Inside a 2 g servo this part carries a potentiometer's wiper and turns it with the output gear, up to 95° either way. Heights are from the carbon track's surface.

- Wiper: a 0.06 mm plate whose top must lie at 0.78 mm. It has two 0.65 mm holes, 2.36 mm from the axis, at 37° and 79° anticlockwise from the socket's flat, seen from above.
- Bearing in the case: 1.63 mm bore from 1.78 to 3.23 mm; its lower face takes the upward push.
- Output gear: a passage at least 1.24 mm wide from 3.43 mm, then a socket from 6.58 to 8.08 mm, 1.08 mm across with a flat 0.34 mm from the axis.
- Case: a rib stands 3.0 mm from the axis, level with the wiper.

The gear's bearings may be a few hundredths out of line with this one. The wiper drags with only 0.03 N, but any slack in the drive shows up as position error. 300,000 a year.

The reading is only as good as the wiper's running, so the rotor gets its own 1.6 mm journal, with 0.03 mm of play, directly above the disc. From there a 1.1 mm stem runs 3.2 mm up to the key. It is slender enough to bend by what the two bearings are out of line, and stiff enough in twist for a 0.03 N drag.

The key has a flat and is 0.02 mm larger than its socket, so it presses in without slack. A low collar, 2.4 mm across, takes the wiper's upward push against the bearing's face.

The disc is 5.8 mm across and passes the rib by 0.1 mm, too little for a gate mark. The gate therefore lies on a flat 2.3 mm from the axis. Two 0.6 mm studs are moulded straight and staked to 1.1 mm heads over the wiper.

Injection-moulded acetal slides well in the bearing and hardly swells in damp air.

The part in OpenSCAD (millimetres):

```openscad
// Sensor rotor. The potentiometer's shaft and disc; its two studs are staked over the wiper.
// z = 0 is the underside of the servo's case, 7.82 below the carbon track's surface.

$fn = 96;
eps = 0.01;

WALL = 0.6;
FIT = 0.05;
END_PLAY = 0.1;
TOP = 18;
ROOF = TOP - WALL;  // ceiling over the output gear
LEAD_IN = 0.15;
FACES = [0.45, 0.5, 0.8, 1.8, 2.8];
OUTPUT_FOOT = ROOF - 2 * END_PLAY - FACES[4];
SHAFT_D = 1.6;
SHAFT_FOOT = 9.6;
SHAFT_TOP = 11.05;
KEY_D = 1.1;
KEY_FLAT = 0.35;
KEY_L = 1.5;
DISC_D = 5.8;
DISC_Z = 8.6;
DISC_T = 0.8;
COLLAR_D = 2.4;
DISC_FLAT = 2.3;  // from the axis: the gate lies on this flat, so that its stub stays inside the disc's circle
STUDS = [[-0.85, -2.2], [0.85, -2.2]];
STUD_D = 0.6;
STUD_HEAD_D = 1.1;
STUD_HEAD_H = 0.3;
WIPER_T = 0.06;
WIPER_TURN = -32;

staked = true;

under_wiper = DISC_Z - WIPER_T;
key_top = OUTPUT_FOOT + KEY_L;

// Disc, collar, shaft and key, all round
module turned() {
    rotate_extrude()
        polygon([
            [0, DISC_Z],
            [DISC_D / 2, DISC_Z],
            [DISC_D / 2, DISC_Z + DISC_T],
            [COLLAR_D / 2, DISC_Z + DISC_T],
            [COLLAR_D / 2, SHAFT_FOOT],
            [SHAFT_D / 2, SHAFT_FOOT],
            [SHAFT_D / 2, SHAFT_TOP - FIT],
            [SHAFT_D / 2 - FIT, SHAFT_TOP],
            [KEY_D / 2, SHAFT_TOP],
            [KEY_D / 2, key_top - LEAD_IN],
            [KEY_D / 2 - LEAD_IN, key_top],
            [0, key_top]
        ]);
}

// Cuts the key's flat, with the lead-in at its top
module key_flat_cutter() {
    rotate([90, 0, 0])
        linear_extrude(2 * KEY_D, center = true)
            polygon([
                [-KEY_D, OUTPUT_FOOT - LEAD_IN],
                [-KEY_FLAT, OUTPUT_FOOT - LEAD_IN],
                [-KEY_FLAT, key_top - LEAD_IN],
                [-KEY_FLAT + LEAD_IN + eps, key_top + eps],
                [-KEY_D, key_top + eps]
            ]);
}

module disc_flat_cutter() {
    translate([-DISC_D, DISC_FLAT, DISC_Z - eps])
        cube([2 * DISC_D, DISC_D - DISC_FLAT, DISC_T + 2 * eps]);
}

module stud() {
    foot = staked ? under_wiper - eps
                  : under_wiper - STUD_HEAD_H * pow(STUD_HEAD_D / STUD_D, 2);
    translate([0, 0, foot])
        cylinder(d = STUD_D, h = DISC_Z + eps - foot);
    if (staked)
        translate([0, 0, under_wiper - STUD_HEAD_H])
            cylinder(d = STUD_HEAD_D, h = STUD_HEAD_H);
}

union() {
    difference() {
        turned();
        disc_flat_cutter();
        key_flat_cutter();
    }
    rotate(WIPER_TURN)
        for (place = STUDS)
            translate(place)
                stud();
}
```
